A robot arm keeps its load level through a parallelogram, and this link is the long side of it. Its two pivots are exactly 1,000 mm apart. At either end it runs on a sealed double-row ball bearing, 25 × 52 × 20.6, whose inner ring begins 6 mm from the face of a fixed boss. The link must not rub on that boss. The outer side is open.

The difficulty is the shoulder drum, radius 177, which stands in the link's plane. Take the lower pivot as origin and x toward the upper one. With the arm at the forward end of its range, the drum's axis is at x = 239, y = −102. A full-speed hit on the stop carries the arm almost 7 degrees further, and the axis to x = 250, y = −73. For that the drum has a flat where the link passes, 172 from its axis. The side toward +y is free.

Worst pull or push is 4.2 kN, reversing with every cycle. Dust and occasional knocks are normal. We build 20 a year.

A straight bar 65 mm wide would pass 69 mm from the drum's axis, far inside its 177. So the link bows toward +y, by 200 at the middle. Within the arm's range its inner edge then stays about 195 from that axis, 18 clear of the drum. In a full-speed hit on the stop it comes to 175, and clears the edges of the drum's flat by just under 2. Link and drum are both castings and can be out by more. So the link's inner edge is gauged from its bores, from x = 120 to 210, and the drum's flat from the drum's axis, and either is ground back where it stands proud.

The bow turns pull into bending: 4.2 kN × 200 mm on a 65 × 26 section is 46 MPa, and about 53 with the pull itself and rounded edges. Ductile iron carries that with ease and takes knocks. Sand casting gives the curve and the thicker eyes in one piece, at a pattern's cost.

The eyes are 82 across and 30 thick, and start 2 mm from the boss. Each bearing goes in from the open side against a 4 mm lip, and a circlip holds it. Both bores are machined from the same side, which helps to keep the 1,000 true.

Two 6.6 mm holes near the ends serve to clamp the casting while it is bored.

CAD program (FreeCAD, mm):

```python
"""Bowed link."""

import math

import FreeCAD as App
import Part
from FreeCAD import Vector

LOWER_LENGTH = 1000
STOCK, DRAFT = 3, 1.5  # machining stock and draft of the castings
LEAD = 1  # lead-in chamfer
CLEAR = {3: 3.4, 4: 4.5, 5: 5.5, 6: 6.6, 8: 9, 10: 11, 12: 13.5, 16: 17.5, 20: 22}
BEARING_OUTSIDE, BEARING_WIDTH = 52, 20.6
EYE_RADIUS, EYE_THICK = 41, 30
EYE_BORE, EYE_CLIP = 46, 55  # clip: the DIN 472 groove
EYE_LIP = 4
CLIP_GROOVE = 2.15
LINK_WIDTH, LINK_THICK = 65, 26
LINK_BOW = 200
LINK_HOLES = [(x, 58) for x in (70, LOWER_LENGTH - 70)]  # clamping holes
EYES = (0, LOWER_LENGTH)
Z = Vector(0, 0, 1)


def turned(*profile, arc=360):
    """A solid of revolution about Z, from +X on, through (radius, z) points."""
    points = [Vector(r, 0, z) for r, z in profile]
    return Part.Face(Part.makePolygon(points + points[:1])).revolve(Vector(), Z, arc)


def drum(radius, z0, parting, z1):
    """A cast cylinder, drafted both ways from the parting."""
    lean = math.tan(math.radians(DRAFT))
    solid = turned(
        (0, z0),
        (radius - lean * (parting - z0), z0),
        (radius, parting),
        (radius - lean * (z1 - parting), z1),
        (0, z1),
    )
    solid.rotate(Vector(), Z, 270)  # the seam stays clear of the bow
    return solid


def bow():
    """The curved bar from eye to eye, drafted both ways from the parting."""
    half = LOWER_LENGTH / 2
    radius = (half**2 + LINK_BOW**2) / (2 * LINK_BOW)
    angle = math.degrees(math.atan2(half, radius - LINK_BOW))
    inner, outer = radius - LINK_WIDTH / 2, radius + LINK_WIDTH / 2
    z0, z1 = middle - LINK_THICK / 2, middle + LINK_THICK / 2
    lean = math.tan(math.radians(DRAFT)) * LINK_THICK / 2
    solid = turned(
        (inner + lean, z0),
        (outer - lean, z0),
        (outer, middle),
        (outer - lean, z1),
        (inner + lean, z1),
        (inner, middle),
        arc=2 * angle,
    )
    rims = [e for e in solid.Edges if isinstance(e.Curve, Part.Circle) and abs(e.CenterOfMass.z - middle) > 1]
    solid = solid.makeFillet(7, rims)
    solid.rotate(Vector(), Z, 90 - angle)
    solid.translate(Vector(half, LINK_BOW - radius, 0))
    return solid


def eye_bore():
    """The seat of a pivot's bearing, entered at z = 0: circlip groove, bearing, lip."""
    floor, clip = EYE_THICK - EYE_LIP, EYE_THICK - EYE_LIP - BEARING_WIDTH
    r = BEARING_OUTSIDE / 2
    return turned(
        (0, 0),
        (r + LEAD, 0),
        (r, -LEAD),
        (r, CLIP_GROOVE - clip),
        (EYE_CLIP / 2, CLIP_GROOVE - clip),
        (EYE_CLIP / 2, -clip),
        (r, -clip),
        (r, -floor),
        (EYE_BORE / 2, -floor),
        (EYE_BORE / 2, -EYE_THICK),
        (0, -EYE_THICK),
    )


def at_eye(edge, x):
    """Whether the edge is part of the joint between the bow and the eye at x."""
    on_eye = all(math.hypot(v.X - x, v.Y) < EYE_RADIUS + 0.01 for v in edge.Vertexes)
    in_bow = all(abs(v.Z - middle) < LINK_THICK / 2 + 0.01 for v in edge.Vertexes)
    on_parting = all(abs(v.Z - middle) < 0.01 for v in edge.Vertexes)
    return on_eye and in_bow and not on_parting


middle = EYE_THICK / 2

# casting
barrel = drum(EYE_RADIUS, -STOCK, middle, EYE_THICK + STOCK)
link = bow().multiFuse([barrel.translated(Vector(x, 0, 0)) for x in EYES]).removeSplitter()
link = link.makeFillet(3, [e for e in link.Edges if any(at_eye(e, x) for x in EYES)])

# facing cuts and bearing seats
for x in EYES:
    link = link.cut(Part.makeCylinder(EYE_RADIUS + 2, 2 * STOCK, Vector(x, 0, EYE_THICK)))
    link = link.cut(Part.makeCylinder(EYE_RADIUS + 2, 2 * STOCK, Vector(x, 0, -2 * STOCK)))
    link = link.cut(eye_bore().translated(Vector(x, 0, EYE_THICK)))

for x, y in LINK_HOLES:
    link = link.cut(Part.makeCylinder(CLEAR[6] / 2, EYE_THICK, Vector(x, y, 0)))

result = link
Part.show(result)
```
